- Keeps dust out of a rover's camera head, where air passes through the end walls. One end has a 60 mm fan outside, the other is open.
- Air holes in each wall: six of 13 mm on a 40 mm circle. That circle's centre is the datum.
- Each wall also has the fan's four 3 mm screw holes, right through it, 25 mm to each side of the centre and 25 mm above and below. At the open end they are empty.
- The inside of the wall is flat. A mounting plate lies 36 mm below the centre, and the hood 48 mm above.
- The fan's two-core lead, 1.4 mm thick, comes in through the air hole 20 mm to one side of the centre.
- About 15 W of heat has to leave with the air.
- Fine blowing sand; the head tilts and shakes.
- Four a year.

The air holes reach out to radius 26.5. A square of 64 mm covers them and the screw holes, and leaves at least 5 mm of rim to bond to the wall, while its lower edge stays nearly 4 mm above the mounting plate. The corners are rounded to 8 mm, so they don't peel.

I use open-cell foam, 6 mm thick. The wall is mostly closed between the holes, and this thickness lets the air spread sideways in the foam instead of passing only straight behind each hole.

A 1.6 mm hole, 20 mm off centre, takes the fan's lead with hardly a gap. The end without a fan gets the same piece, so there is one part to stock. There the hole would stand open behind an air hole and let sand straight in, so it must be closed with a drop of the rim's adhesive when the piece is bonded. It is laser-cut from sheet.

CAD program (build123d, mm):

```python
"""Head filter. Bonded by its rim over the air holes of each end; the fan's lead is pushed through it"""

from build123d import *

FILTER_T = 6
HEAD_FAN = 60
HEAD_VENT_R = 20
Z = Vector(0, 0, 1)


def facing(way, *points):
    return [Plane(origin=p, z_dir=way).location for p in points]


def sunk(places, depth):
    return [p * Pos(0, 0, -depth) for p in places]


def outline(points, plane=Plane.XY, radius=0):
    with BuildSketch(plane) as sketch:
        with BuildLine():
            Polyline(*points, close=True)
        make_face()
        if radius:
            fillet(sketch.vertices(), radius)
    return sketch.sketch


def prism(points, plane, depth, radius=0, mode=Mode.ADD):
    extrude(outline(points, plane, radius), amount=depth, dir=plane.z_dir, mode=mode)


def oblong(x0, x1, y0, y1):
    return [(x0, y0), (x1, y0), (x1, y1), (x0, y1)]


def centred(length, width):
    return oblong(-length / 2, length / 2, -width / 2, width / 2)


def drilled(places, d, depth):
    with Locations(*sunk(places, depth / 2)):
        Hole(d / 2, depth / 2)


with BuildPart() as part:
    prism(centred(HEAD_FAN + 4, HEAD_FAN + 4), Plane.XY, FILTER_T, 8)
    drilled(facing(Z, (-HEAD_VENT_R, 0, FILTER_T)), 1.6, FILTER_T)

result = part.part
```
